Close the rear of the steering frame and give the charging lead its socket. The opening lies between two decks and two cheeks, 236 mm wide and 143 mm high; measure from the middle of its lower edge. An 88 mm steering tube stands upright on the centre line, its axis 112 mm in from the wall's outer face. A 30 mm tie bar crosses the whole width behind the wall, its axis 73 mm up and 30 mm in from the same face. The socket is a standard C14 inlet with fuse: a 27.5 × 32 mm body, 32 mm deep with its tabs, held by two M3 × 12 countersunk screws 40 mm apart through a 3 mm flange. Its wires run forward past the tube, about 109 mm off centre. Nobody can reach behind the wall after the frame is closed. Rain and knocks from outside. 120 a year.

The opening sets the outline, so the choices are the thickness and where the socket goes.

The plate is 12 mm S235, laser-cut and welded in. The M3 screws reach 9 mm past the inlet's flange and so end inside the plate, in threads cut in the wall itself. No nuts are needed where no hand can get.

The inlet sits 70 mm to one side and 112 mm up. Its cut-out then begins 56 mm from the centre line, 12 mm outside the steering tube's surface, which leaves the wires room to pass beside it. About 15 mm of plate remains above the cut-out, and its lower edge lies 8 mm above the top of the tie bar, which the inlet's body would hit if it sat much lower. The cut-out's corners have a 2 mm radius.

The inlet carries mains voltage, and by itself has neither a seal under its flange nor a lid over its pins and fuse, so rain would get in. It is therefore fitted with a sprung lid, hinged at the side, on a gasketed frame that is clamped under the flange by the same two screws. The lid closes onto a seal on the frame, all round the flange. With frame and gasket at most 3 mm thick together, the screws still hold in 6 mm of thread. The frame is at most 48 mm high, which leaves 7 mm under the upper deck for the wall's weld. The lid stands open while a lead is plugged in, so charge only under cover.

The part in build123d (millimetres):

```python
"""Rear wall."""

from build123d import *

REAR_HALF, REAR_T = 118, 12
DECK_T = 20
DECK_Z = 528
LOW_DECK_Z = 365
INLET, INLET_AT, INLET_SCREWS = (27.5, 32), (70, 112), (-20, 20)  # cut-out of an IEC 60320 C14 inlet with fuse


def moved(points, by): return [(x + by[0], y + by[1]) for x, y in points]


def holes(d, points):
    with Locations(*points):
        Circle(d / 2, mode=Mode.SUBTRACT)


with BuildPart() as part:
    with BuildSketch():
        Rectangle(2 * REAR_HALF, DECK_Z - LOW_DECK_Z - DECK_T, align=(Align.CENTER, Align.MIN))
        with Locations(INLET_AT):
            RectangleRounded(*INLET, 2, mode=Mode.SUBTRACT)
        holes(3, moved([(x, 0) for x in INLET_SCREWS], INLET_AT))  # M3 threads; they hold the inlet and its lid's frame
    extrude(amount=REAR_T)

result = part.part
```
